A Venus lander's camera looks out through a quartz cylinder, 56 mm outside and 36 inside, and this piece carries it clear of the hull. Distances run outward from the hull port's sealing face. The port has a 40 mm locating bore, 5.5 mm deep, a 74 mm metal sealing ring, and six M5 screws from inside on a 62 mm circle, at 5, 60, 120, 180, 240 and 300°. The window's cap sits at 144 mm on five M5 screws on a 68 mm circle, 36° apart from 108 to 252°; the quartz stands 1.25 mm further out, with a 50 mm sealing ring round its foot. A 29 mm periscope head turns inside. At 129 mm an M8 pusher screws in from the side, at 0°; angles run anticlockwise, seen from outside. Everything passes an 84 mm hole. Outside are 100 bar and 490 °C, inside 1 bar and a 100 °C hull. The outer end carries 2 kg at 170 g, cold, with the axis 50 degrees from vertical. Four a year.

The tube has to be stiff at both ends and a poor path for heat between them. I turn it from titanium grade 2, which conducts badly for a metal. The end flanges are 78 mm across; between them a 104 mm long waist is only 43 mm outside and 32 inside. It leads about 17 × 0.000648 / 0.104 = 0.11 W/K, or some 40 W.

Pressure puts 45 MPa round the waist's bore. At entry the head bends it with about 430 N m, which gives 80 MPa, cold.

The inner flange is 16 mm thick for the port screws, whose holes stay inside the sealing ring. The outer one is 24 mm, so the pusher's thread fits its side. There a 47.1 mm land, 1.25 mm high, centres the ring and stops its squeeze, and a 35.7 mm spigot centres the quartz. Both sealing faces are lapped.

CAD program (build123d, mm):

```python
"""Window tube. Its thin waist keeps the heat of the window from the hull.

Z runs outward from the tip of the inner spigot, 5 mm inside the port's sealing face.
PORT_AT, WINDOW_CAP_AT and PUSHER_AT are measured from the hull's centre.
"""

from collections import namedtuple
from math import cos, radians, sin
from build123d import *

Bore = namedtuple("Bore", "at along d depth thread pitch ream", defaults=(0, 0, False))  # thread: its tapped length
Turned = namedtuple("Turned", "outside inside edge", defaults=((), 0.5))  # steps of (diameter, z where it ends), and the chamfer
UP, DOWN = (0, 0, 1), (0, 0, -1)
COARSE = {1.6: 0.35, 3: 0.5, 4: 0.7, 5: 0.8, 6: 1, 8: 1.25, 10: 1.5, 12: 1.75}  # ISO 261 pitches
PORT_AT = 365
PORT_L = 41
PORT_PCD = 62
PORT_BORE = 36
PORT_PILOT = (40, 5)
PORT_SCREW_AZ = (5, 60, 120, 180, 240, 300)  # one is out of step, so that the window tube only fits facing the view
SEAL_T = 1.25
WINDOW_LAND = 47.1
WINDOW_TUBE_AT = PORT_AT + PORT_L - PORT_PILOT[1]
WINDOW_CAP_AT = 550
WINDOW_PILOT = (PORT_BORE - 0.3, 2)
TUBE_D = 78
TUBE_BORE = 32
TUBE_L = WINDOW_CAP_AT - WINDOW_TUBE_AT
TUBE_WAIST = (43, 21, 125)
LAND_H = SEAL_T + WINDOW_PILOT[1]
WINDOW_TUBE = Turned(
    [(PORT_PILOT[0] - 0.1, PORT_PILOT[1]), (TUBE_D, TUBE_L), (WINDOW_LAND, TUBE_L + SEAL_T), (WINDOW_PILOT[0], TUBE_L + LAND_H)], [(TUBE_BORE, TUBE_L + LAND_H)], 0.3
)
CAP_PCD = 68
CAP_SCREW_AZ = range(108, 253, 36)
PUSHER_AT = 535
PUSHER_X = 39


def polar(r, azimuth, z=0):
    return Vector(r * cos(radians(azimuth)), r * sin(radians(azimuth)), z)


def facing(at, direction):
    return Plane(origin=at, z_dir=direction).location


def outline(points, plane=Plane.XZ, radii=()):
    """A closed sketch through the points; radii pairs corners with their roundings."""
    face = Face(Wire.make_polygon(points))
    for corner, radius in radii:
        face = face.fillet_2d(radius, [face.vertices().sort_by_distance((*corner, 0))[0]])
    return plane * (face if face.normal_at().Z > 0 else -face)


def contour(steps, edge):
    """Radius and z along turned steps, chamfered at both ends; edge is negative in a bore."""
    points = [p for (d, z), (_, start) in zip(steps, [(0, 0), *steps]) for p in ((d / 2, start), (d / 2, z))]
    (first, _), (last, length) = points[0], points[-1]
    head = [(first - edge, 0), (first, abs(edge))] if first else []
    tail = [(last, length - abs(edge)), (last - edge, length)] if last else []
    return head + points[1:-1] + tail


def half_section(piece):
    inside = contour(piece.inside, -piece.edge) if piece.inside else [(0, 0)]
    if not inside[-1][0]:
        inside.append((0, piece.outside[-1][1]))
    if inside[0][1]:
        inside.insert(0, (0, 0))
    return outline(contour(piece.outside, piece.edge) + inside[::-1])


def band(radius, thickness, low, high):
    return outline([(radius, low), (radius + thickness, low), (radius + thickness, high), (radius, high)])


def tapped(at, along, d, length, pitch=0):
    return Bore(at, along, d, length + 2.5 * (pitch or COARSE[d]), length, pitch or COARSE[d])


def drilled(bores):
    """The metal that these holes take out."""
    solids = []
    for b in bores:
        core = round(b.d - b.pitch, 1) / 2 if b.thread else b.d / 2
        thread = [(b.d / 2, b.thread), (core, b.thread)] if b.thread else []
        section = outline([(0, 0), (b.d / 2, 0), *thread, (core, b.depth), (0, b.depth + 0.6 * core)])
        solids.append(facing(b.at, b.along) * Solid.revolve(section, 360, Axis.Z))
    return solids


CAP_SCREW_HOLES = [tapped(polar(CAP_PCD / 2, a, TUBE_L), DOWN, 5, 10) for a in CAP_SCREW_AZ]
WINDOW_TUBE_HOLES = [
    *CAP_SCREW_HOLES,
    *[tapped(polar(PORT_PCD / 2, a, PORT_PILOT[1]), UP, 5, 10.5) for a in PORT_SCREW_AZ],
    tapped((PUSHER_X, 0, PUSHER_AT - WINDOW_TUBE_AT), (-1, 0, 0), 8, 12),
]

waist, low, high = TUBE_WAIST
with BuildPart() as piece:
    revolve(half_section(WINDOW_TUBE), Axis.Z)
    revolve(band(waist / 2, TUBE_D, low, high), Axis.Z, mode=Mode.SUBTRACT)
    add(drilled(WINDOW_TUBE_HOLES), mode=Mode.SUBTRACT)

result = piece.part
```
